- Spans a rover's body above its two suspension shafts, carries the pivot of a balancing lever and limits the shafts' swing.
- Datum: midway between the sides, at the height of the bearing blocks' tops; x forward, y left, z up.
- Blocks: 38 mm long in x, outer ends at y = ±82, M4 threads at x = ±14.5, y = ±72.
- Lever pivot: an 8 mm shoulder, 16 mm long, at x = −60, y = 0. The lever with its bushes takes 9.4 mm of it above this part.
- Cranks: one on each shaft, 13.6 mm below the datum. Their arms, 10 mm wide and 6.5 mm thick, rise through this part at y = ±56.75 and must stop at ±15°.
- Load: 406 N along x at the pivot.
- Inside the body, dry. Two needed each year.

The pivot's load runs along x and lies 60 mm behind the shafts. A plate takes it mostly in its own plane, where it is stiff, so one flat piece does the whole job. It is laser-cut 6061, 6.35 mm thick. With the lever's 9.4 mm that fills the 16 mm shoulder and leaves 0.25 mm of play.

A nose reaches back to the pivot on two sloping legs that spread toward the blocks. The middle is cut out, since little load passes there; the rails beside the window stay 9 mm wide.

The slots for the cranks are also the stops. At 15° an arm's edge is 19.95 × tan 15° + 5 / cos 15° = 10.5 mm from the centre at the plate's top, so each slot is 21 mm long. It is 8 mm wide, which leaves the arm 0.75 mm on each side. Only the pivot hole needs reaming after the laser.

CAD program (CadQuery, mm):

```python
"""Bridge."""

import math
import cadquery as cq

LEAD_IN = 0.3  # chamfer on seats, spigots and tapped holes
CORNER_R = 3.5
CLEAR = {2: 2.4, 3: 3.4, 4: 4.5, 5: 5.5}
ROCKER_SWING = 15
BLOCK_Y, BLOCK_W, BLOCK_T, BLOCK_TOP, BLOCK_SCREW_X = 72, 38, 20, 13.6, 14.5
CRANK_W = 10
CRANK_T = 6.5
CRANK_Y = 53.5
LEVER_PIVOT = (8, 16)
ROD_L = 60
BRIDGE_T, BRIDGE_ROOT, BRIDGE_NOSE_R, BRIDGE_NOTCH = 6.35, 34, 10, (18, 15)
PIN_Y = CRANK_Y + CRANK_T / 2
BLOCK_SCREWS = [(i * BLOCK_SCREW_X, j * BLOCK_Y) for j in (1, -1) for i in (1, -1)]


def make_bridge():
    half, end, swing = BLOCK_W / 2, BLOCK_Y + BLOCK_T / 2, math.radians(ROCKER_SWING)
    stop = (BLOCK_TOP + BRIDGE_T) * math.tan(swing) + CRANK_W / 2 / math.cos(swing)
    nose = -ROD_L - BRIDGE_NOSE_R

    plan = (
        cq.Workplane("XY")
        .polyline([(half + 1, -end), (half + 1, end), (-half - 1, end), (-half - 1, BRIDGE_ROOT), (nose, BRIDGE_NOSE_R - 2), (nose, 2 - BRIDGE_NOSE_R), (-half - 1, -BRIDGE_ROOT), (-half - 1, -end)])
        .close()
        .extrude(BRIDGE_T)
        .edges("|Z")
        .fillet(CORNER_R)
    )
    window = (
        cq.Workplane("XY")
        .polyline([(11, -44), (11, 44), (-11, 44), (-11, BRIDGE_ROOT - 6), (-50, 4), (-50, -4), (-11, 6 - BRIDGE_ROOT), (-11, -44)])
        .close()
        .extrude(BRIDGE_T)
        .edges("|Z")
        .fillet(CORNER_R)
    )
    # between each pair of screws
    notches = (
        cq.Workplane("XY")
        .pushPoints([(0, end), (0, -end)])
        .rect(BRIDGE_NOTCH[0], 2 * BRIDGE_NOTCH[1])
        .extrude(BRIDGE_T)
        .edges("|Z")
        .fillet(CORNER_R)
    )
    # the slots' ends stop the cranks
    slots = (
        cq.Workplane("XY")
        .pushPoints([(0, PIN_Y), (0, -PIN_Y)])
        .rect(2 * stop, CRANK_T + 1.5)
        .extrude(BRIDGE_T)
    )

    return (
        plan.cut(window)
        .cut(notches)
        .cut(slots)
        .faces(">Z")
        .workplane(origin=(0, 0, 0))
        .pushPoints(BLOCK_SCREWS)
        .hole(CLEAR[4])
        .faces(">Z")
        .workplane(origin=(0, 0, 0))
        .pushPoints([(-ROD_L, 0)])
        .hole(LEVER_PIVOT[0])
        .edges("%CIRCLE")
        .edges(cq.selectors.RadiusNthSelector(-1))
        .chamfer(LEAD_IN)
    )


result = make_bridge()
```
